One landing leg of a drone needs a brace that ties it to the battery floor and also carries a radiation probe.
- Datum: the M4 bolt hole in the floor plate, at the plate's underside; mm outward and up.
- The leg is a 22 mm tube. At that height its axis is 37 out, and it leans 20°, foot outward. The brace may hold it from 55 above to 60 below that point, measured along the leg.
- In a firm landing the leg pulls outward on the floor with about 1 kN through this part.
- The probe is 16 mm across and 66 long. Its centre is 96 out and 9 down, its top leaning 15° outward. A cable leaves from the top. It must stay clear of the leg and be removable.
- Drizzle and grit.
- 30 a year.

Two tubes at different angles and a level bolt face make an awkward shape to cut, and only 30 are needed. Sintered PA12 gives it in one piece.

A split collar, 29 mm across and 54 mm long, holds the leg. One M4 screw closes it. Spread over that length, 1 kN presses the nylon with only 1000/(22 × 54) = 0.8 MPa. An 18 mm wide web runs inward to an 11 mm thick pad under the floor. If the bolt's shank took the whole pull, the pad would see 1000/(4 × 11) = 23 MPa, so this joint should be tested.

Outward, a 12 mm thick frame with an open middle reaches the probe; the opening saves mass. A ring above the probe's middle and a cup at its lower end keep its angle. Both are bored 16.4 mm, and the cup has a 3 mm floor. The top is open for the cable and for lifting the probe out. Neither bore grips the probe, so a bead of silicone at the ring holds it, and is cut to take it out.

Closed below, the cup would hold drizzle round the last 10 mm of the probe. A slot 4 mm wide therefore cuts through the outer edge of its floor, where the floor is low, and 4 mm up the wall. A 4 mm hole 6 mm outward of the probe's axis would reach only 8 mm, the probe's own radius, so the probe would cover it; the slot opens beyond the probe's edge.

CAD program (FreeCAD, mm):

```python
"""Probe brace, drawn with z up the leg's axis and x outward.

The origin is on that axis, 117 mm above the floor plate's underside and 6 mm inward of the bolt hole.
"""

import math
import FreeCAD as App
import Part
from FreeCAD import Vector

CLEAR = {3: 3.4, 4: 4.5}  # clearance holes, ISO 273
PRINT_PLAY = 0.4  # a sintered hole over what goes into it
HUB_Z = 487  # height of the rotor arms' axes above the ground, at the hub
HUB_GAP = 48
HUB_T = 3
HUB_FLOOR = HUB_Z - HUB_GAP / 2
HUB_UNDER = HUB_FLOOR - HUB_T
SLIT = 1.5
LEG_TOP = (127, 104)
SPLAY = 20
LEG_D = 22
COLLAR_D = 29
BRACE_Z = (-122, -176)  # sleeve that carries the bay floor
BRACE_BOLT = 133
BRACE_W = 18
BRACE_PINCH = (-19, -152)
PROBE = (229, 334, 15, 16, 66)  # x, z, lean, diameter, length
BAY_FLOOR = 346
FLOOR_T = 3
FLOOR_UNDER = BAY_FLOOR - FLOOR_T


def sin(degrees):
    return math.sin(math.radians(degrees))


def cos(degrees):
    return math.cos(math.radians(degrees))


def turned_by(point, degrees):
    return (point[0] * cos(degrees) - point[1] * sin(degrees), point[0] * sin(degrees) + point[1] * cos(degrees))


def rod(d, a, b):
    """A cylinder from a to b."""
    way = b - a
    return Part.makeCylinder(d / 2, way.Length, a, way)


def post(d, z0, z1, x=0):
    return rod(d, Vector(x, 0, z0), Vector(x, 0, z1))


def slab(xs, ys, zs):
    return Part.makeBox(xs[1] - xs[0], ys[1] - ys[0], zs[1] - zs[0], Vector(xs[0], ys[0], zs[0]))


def face_of(corners):
    """A face from corners, each one point or the three points of an arc, joined by straight lines."""
    edges = []
    for a, b in zip(corners, corners[1:] + corners[:1]):
        if len(a) == 3:
            edges.append(Part.Arc(*a).toShape())
        if (a[-1] - b[0]).Length > 1e-6:
            edges.append(Part.LineSegment(a[-1], b[0]).toShape())
    return Part.Face(Part.Wire(edges))


def rounded(points):
    """A polygon of (x, z) or (x, z, corner radius)."""
    corners = []
    for before, here, after in zip(points[-1:] + points[:-1], points, points[1:] + points[:1]):
        p, r = Vector(here[0], 0, here[1]), here[2] if len(here) > 2 else 0
        if not r:
            corners.append([p])
            continue
        a = (Vector(before[0], 0, before[1]) - p).normalize()
        b = (Vector(after[0], 0, after[1]) - p).normalize()
        half = a.getAngle(b) / 2
        middle = (a + b).normalize()
        corners.append([p + a * (r / math.tan(half)), p + middle * (r / math.sin(half) - r), p + b * (r / math.tan(half))])
    return face_of(corners)


def plate(points, half_width):
    """A rounded polygon, thickened to both sides of y = 0."""
    return rounded(points).translated(Vector(0, -half_width, 0)).extrude(Vector(0, 2 * half_width, 0))


PROBE_FRAME = App.Placement(Vector(PROBE[0], 0, PROBE[1]), App.Rotation(Vector(0, 1, 0), PROBE[2]))


def on_leg(x, z):
    """A point of the level airframe, seen from a right-hand leg."""
    return turned_by((x - LEG_TOP[0], z - HUB_UNDER), -SPLAY)


BRACE_T = 11
LEVEL = App.Placement(Vector(0, 0, 0), App.Rotation(Vector(0, 1, 0), SPLAY)) * App.Placement(Vector(-LEG_TOP[0], 0, -HUB_UNDER), App.Rotation())
with_probe = True

top, low = BRACE_Z
tip, w = BRACE_BOLT - 17, BRACE_W / 2
arm = plate([
    on_leg(tip, FLOOR_UNDER),
    (*on_leg(tip, FLOOR_UNDER - BRACE_T), 5),
    (*on_leg(BRACE_BOLT + 11, FLOOR_UNDER - BRACE_T), 6),
    (-25.5, BRACE_PINCH[1] - 2, 8),
    (-11, low),
    (0, low),
    on_leg(168, FLOOR_UNDER),
], w)
brace = post(COLLAR_D, low, top).multiFuse([post(COLLAR_D + 4, top - 7, top), arm]).removeSplitter()

if with_probe:
    web = plate([
        (0, top - 8),
        (0, low + 2),
        (*on_leg(PROBE[0] - 4, PROBE[1] - 36), 3),
        (*on_leg(PROBE[0] + 4, PROBE[1] + 6), 3),
    ], 6)
    window = plate([
        (17, top - 21, 2),
        (17, low + 10, 2),
        (*on_leg(PROBE[0] - 13, PROBE[1] - 2), 2),
    ], 7)
    at_probe = (LEVEL * PROBE_FRAME).toMatrix()
    ring = post(PROBE[3] + 10, 0, 10).transformed(at_probe)
    cup = post(PROBE[3] + 5, -PROBE[4] / 2 - 3, -PROBE[4] / 2 + 10).transformed(at_probe)
    bore = post(PROBE[3] + PRINT_PLAY, -PROBE[4] / 2, PROBE[4]).transformed(at_probe)
    drain = slab((5, 12), (-2, 2), (-PROBE[4] / 2 - 4, -PROBE[4] / 2 + 4)).transformed(at_probe)  # at the cup's low side, open beyond the probe's edge
    brace = brace.multiFuse([web.cut(window), ring, cup]).removeSplitter()
    brace = brace.cut(bore).cut(drain)

brace = brace.cut(post(LEG_D + 0.1, low - 5, top + 15))
brace = brace.cut(slab((-30, 0), (-SLIT / 2, SLIT / 2), (low - 1, top + 9)))
brace = brace.cut(rod(CLEAR[4], Vector(BRACE_PINCH[0], -w, BRACE_PINCH[1]), Vector(BRACE_PINCH[0], w, BRACE_PINCH[1])))
brace = brace.cut(post(CLEAR[4], FLOOR_UNDER - BRACE_T - 1, FLOOR_UNDER, BRACE_BOLT).transformed(LEVEL.toMatrix()))

result = brace.removeSplitter()
Part.show(result)
```
